- Fixed half of a folding arm's hinge on a quadcopter. Datum: the arm's axis, x outward, y toward the hinge pin; x = 0 is the inner end of the locked lock ring.
- Yoke face at x = -48: 25 mm hole, four M3 screws on a 33 mm circle at 45 degrees, 3 mm dowel at y = -16.5.
- Hinge pin across the arm at x = -13, y = 18. Its 9 mm head turns on one side and a 9 mm bush sits on the other. Disc springs, 12.5 mm across, bear on the outside, 16 mm from the arm's middle plane, with 1,200 N.
- The arm's lug is 20 mm wide, 21.5 mm with its washers, with a 6.5 mm knuckle radius. It swings 96 degrees, then must stop.
- The ring clamps a cone, 36.4 mm across at x = 0, 6 degrees a side, 10 mm long. The arm brings the half on the pin's side.
- An M4 switch, 10 mm long, faces the ring at y = -20.6.
- Wires pass through the middle.
- Load: 78 N upward at x = 389. Outdoors. 4,000 a year, left and right.

The thrust makes 78 × 0.437 = 34 N m at the yoke face. Tilting about the foot's edge, that pulls about 490 N on each of the two far screws, which M3 threads 8 mm deep in metal can take.

At 4,000 a year I die-cast it in A380. The fork is symmetrical about the arm's plane, so one casting fits both sides. Its slot is 22 mm wide at the pin, which leaves 5 mm cheeks, and the eyes keep 3.4 mm of metal round the 9 mm reamed holes. On plain cheeks the springs wouldn't sit flat: under their rim, the round body stands 0.45 mm too high on the side toward the arm's axis, and the rounded edge opposite would be 0.16 mm too low. So both cheeks are cast 0.3 mm thicker on the outside and spot-faced round the holes, 14 mm wide, back to 16 mm from the middle plane. The slot's closed end is angled to meet the lug at 96 degrees, so no separate stop is needed.

A cast cone would be too rough to clamp without play. It is cast 0.4 mm oversize and turned. The body is hollow for the wires and ends in a spigot that centres it in the yoke. A rib along the side opposite the pin gives the switch its thread, and a cross hole leads the switch's wire to the middle.

CAD program (CadQuery, mm):

```python
"""Front shoulder."""

import math
import cadquery as cq

DRAFT = 1
DOWEL = (3, 6)
THREAD_PITCH = {2: 0.4, 2.5: 0.45, 3: 0.5, 4: 0.7, 5: 0.8}

FOLD = 96
SHOULDER = 48  # from the yoke to the lock sleeve
SHOULDER_R, SHOULDER_TAPER, SHOULDER_BORE, FORK_WEB = 20, 1, 15.3, 3.5
SHOULDER_CIRCLE, SHOULDER_SPIGOT, SHOULDER_FOOT = 33, (25, 2.5, 21), (26, 12)  # spigot: outside, length, bore; foot: bore, length
SEAT_R, SEAT_LENGTH, SEAT_ANGLE = 18.2, 10, 6  # the split cone under the sleeve
TAKE_UP = 0.6  # the sleeve can go so much further: the turned cones scatter by 0.04, which is 0.2 of travel, and the rest is for wear
MOUTH = -TAKE_UP - 0.3
PIN_X = -13
PIN_Y = 18
KNUCKLE_R = 6.5
EYE_R = 8
FORK_HALF = 16
SPRING_SEAT = (14, 0.3)  # spot-face under the disc springs: diameter, metal cast on each cheek for it
LUG_HALF = 10
LUG_HEEL = 7
FRICTION_WASHER, PIN_BUSH = (6.1, 12.5, 1), (9, 4)
SLOT_HALF = LUG_HALF + FRICTION_WASHER[2]  # lug, washer and shim go in with 0.5 to spare
FORK_HOLE = (-29, 5)  # place along the arm, diameter
LOCK_SWITCH = (-20.6, 4, 10)
SWITCH_RIB = (3.4, 3.4)


def tan(degrees):
    return math.tan(math.radians(degrees))


def tapered(x, low, high, half, length, draft, radius=0):
    """A prism along the arm, from low to high in y, that narrows by the draft as it leaves x."""

    def section(by):
        sketch = cq.Sketch().rect(high - low - 2 * by, 2 * (half - by))
        return sketch.vertices().fillet(radius - by) if radius else sketch

    end = section(abs(length) * tan(draft)).moved(cq.Location(cq.Vector(0, 0, length)))
    return cq.Workplane("YZ", origin=(x, (low + high) / 2, 0)).placeSketch(section(0), end).loft(ruled=True)


def peg(x, diameter, length, draft=DRAFT):
    """A round boss or core pin along the arm that narrows by the draft as it leaves x."""
    end = diameter / 2 - abs(length) * tan(draft)
    way = cq.Vector(math.copysign(1, length), 0, 0)
    return cq.Workplane(obj=cq.Solid.makeCone(diameter / 2, end, abs(length), cq.Vector(x, 0, 0), way))


def drilled(start, way, diameter, depth):
    """A hole that ends in the drill's point."""
    radius = diameter / 2
    return (
        cq.Workplane(cq.Plane(start, way, (0, 0, 1)))
        .polyline([(0, 0), (0, radius), (depth, radius), (depth + radius / tan(59), 0)])
        .close()
        .revolve(360, (0, 0), (1, 0))
    )


def shoulder_room():
    """Wire passage and the fork's slot; the end of the web that closes the slot stops the fold."""
    root, start = -SHOULDER, MOUTH + 1
    web, foot, half = PIN_Y + KNUCKLE_R - FORK_WEB, root + SHOULDER_FOOT[1], SLOT_HALF + (start - PIN_X) * tan(0.6)
    beyond_floor = (
        cq.Workplane("XY", origin=(PIN_X, PIN_Y, 0))
        .transformed(rotate=(0, 0, FOLD))
        .center(0, KNUCKLE_R + 0.02)
        .box(100, 100, 100, centered=(True, False, True))
    )
    return (
        tapered(start, LUG_HEEL - 1, 40, half, PIN_X - 15 - start, 0.6)
        .cut(beyond_floor)
        .union(tapered(start, LUG_HEEL - 1, web, half, min(foot, PIN_X - 15) - start, 0.6))
        .union(tapered(start, LUG_HEEL - 1, web, 7.8, root + 3 - start, 0.6))
        .union(peg(SEAT_LENGTH + 1, 2 * SHOULDER_BORE, foot - SEAT_LENGTH - 1))
        .union(peg(foot, SHOULDER_FOOT[0], root + 3 - foot, 3))
        .union(peg(root + 3, SHOULDER_SPIGOT[2], -3 - SHOULDER_SPIGOT[1], 3))
    )


def drill_shoulder(body):
    root = -SHOULDER
    (x, d), (y, switch, long), top = FORK_HOLE, LOCK_SWITCH, PIN_Y + EYE_R + 1.5

    # hinge pin
    pin = cq.Workplane("XY", origin=(PIN_X, PIN_Y, -FORK_HALF - 1)).circle(PIN_BUSH[0] / 2).extrude(2 * FORK_HALF + 2)
    body = body.cut(pin)

    # lock switch and the hole for its wires
    body = body.cut(drilled((x, top, 0), (0, -1, 0), d, top - y))
    body = body.cut(drilled((MOUTH, y, 0), (-1, 0, 0), switch - THREAD_PITCH[switch], MOUTH - x))
    body = body.cut(cq.Workplane("YZ", origin=(MOUTH, y, 0)).circle(switch / 2).extrude(-long - 1.5))

    # the dowel clocks the shoulder on its yoke
    body = body.cut(drilled((root - 1, -SHOULDER_CIRCLE / 2, 0), (1, 0, 0), DOWEL[0], DOWEL[1] / 2 + 1.2))

    # on both cheeks, as the springs change sides from left to right
    for z in (FORK_HALF, -FORK_HALF - 2):
        body = body.cut(cq.Workplane("XY", origin=(PIN_X, PIN_Y, z)).circle(SPRING_SEAT[0] / 2).extrude(2))

    # screws on the shoulder's foot
    screw, depth = 3, 8
    for k in range(4):
        angle = math.radians(45 + 90 * k)
        place = (root, SHOULDER_CIRCLE / 2 * math.cos(angle), SHOULDER_CIRCLE / 2 * math.sin(angle))
        body = body.cut(drilled(place, (1, 0, 0), screw - THREAD_PITCH[screw], depth + 3 * THREAD_PITCH[screw]))
        body = body.cut(cq.Workplane("YZ", origin=place).circle(screw / 2).extrude(depth))
    return body


def make_front_shoulder():
    """The fixed half of a hinge, with its fork and its half of the lock cone; x runs outward, y to the pin."""
    root, knuckle, cheek = -SHOULDER, PIN_X + EYE_R, FORK_HALF - 0.1 + SPRING_SEAT[1]

    # what lies to one side of the face on which the two halves of the lock cone meet
    other_half = (
        cq.Workplane("XY", origin=(MOUTH, 0, 0))
        .transformed(rotate=(0, 0, -DRAFT))
        .box(100, 100, 100, centered=(True, False, True))
    )
    seat = peg(MOUTH, 2 * (SEAT_R - MOUTH * tan(SEAT_ANGLE)), SEAT_LENGTH - MOUTH, SEAT_ANGLE).cut(other_half)

    tip = (knuckle - 0.1, PIN_Y + EYE_R + 0.1)
    fork_side = (
        cq.Workplane("XY", origin=(0, 0, -FORK_HALF - 2))
        .polyline([(root - 1, 0), (knuckle - 0.1, 0), tip, (root - 1, PIN_Y + EYE_R + 2)])
        .close()
        .extrude(2 * (FORK_HALF + 2))
        .edges(cq.selectors.NearestToPointSelector((*tip, 0)))
        .fillet(EYE_R)
    )
    fork = tapered(knuckle, 4, PIN_Y + EYE_R - 0.1, cheek, root - knuckle, -0.6, 2.5).intersect(fork_side)

    half, high = SWITCH_RIB
    rib = tapered(MOUTH, LOCK_SWITCH[0] - high, -SEAT_R + 1, half, root - MOUTH, -0.6, 2.5)  # round the lock switch

    body = (
        seat
        .union(peg(MOUTH, 2 * SHOULDER_R, root - MOUTH, -SHOULDER_TAPER))
        .union(peg(root, SHOULDER_SPIGOT[0] - 0.1, -SHOULDER_SPIGOT[1], 2))
        .union(fork)
        .union(rib)
        .cut(shoulder_room())
    )
    return drill_shoulder(body)


result = make_front_shoulder()
```
